At each end of a drone's load beam, two 25.4 mm square posts stand 63.5 mm apart between centres, with the beam's open end, 38.1 mm wide, between them and flush with their outer faces. This part ties the posts together and keeps rain and dirt out of the beam; it is held by one M5 thread on each post's centre line, and from the line through those threads the beam's end reaches from 14.6 to 65.4 mm down. A snatching load pulls 2.2 kN on the beam's end, which enters each post 12.7 mm beside its axis and so tries to turn it with 14 N m. 200 a year.

Everything it touches lies in one plane, so a flat laser-cut plate is enough. It is 88.9 mm wide, flush with the posts' outer sides, and 80 mm high. From 14 mm above the screws it reaches 66 mm below them, just past the beam's lower edge.

If the plate alone held the posts against turning, the 14 N m over the 40 mm from screws to beam axis would be 350 N at each screw. On 3.04 mm of 6061-T6 that presses the hole's edge with about 23 MPa, so stress does not set the thickness, and the plate stays flat and stiff over the beam's mouth. The two holes are 5.5 mm, which gives the M5 screws play for the scatter of welded posts. Corners are rounded to 3 mm.

The part in CadQuery (millimetres):

```python
"""Tie plate. Ties a pair of posts and closes the load beam's end; y = 0 is the line of its bolts."""

import cadquery as cq

POST_W = 25.4
LOAD_BEAM_W = 38.1
POST_Y = (LOAD_BEAM_W + POST_W) / 2
TIE_PLATE_Z, TIE_PLATE_T, TIE_BOLT_Z = (396, 476), 3.04, 462
CLEARANCE = {3: 3.4, 4: 4.5, 5: 5.5, 6: 6.6, 8: 9, 10: 11, 12: 13}

low, high = (z - TIE_BOLT_Z for z in TIE_PLATE_Z)

result = (
    cq.Workplane("XY")
    .center(0, (low + high) / 2)
    .rect(2 * POST_Y + POST_W, high - low)
    .extrude(TIE_PLATE_T)
    .edges("|Z")
    .fillet(3)
    .cut(
        cq.Workplane("XY")
        .rarray(2 * POST_Y, 1, 2, 1)
        .circle(CLEARANCE[5] / 2)
        .extrude(TIE_PLATE_T)
    )
)
```
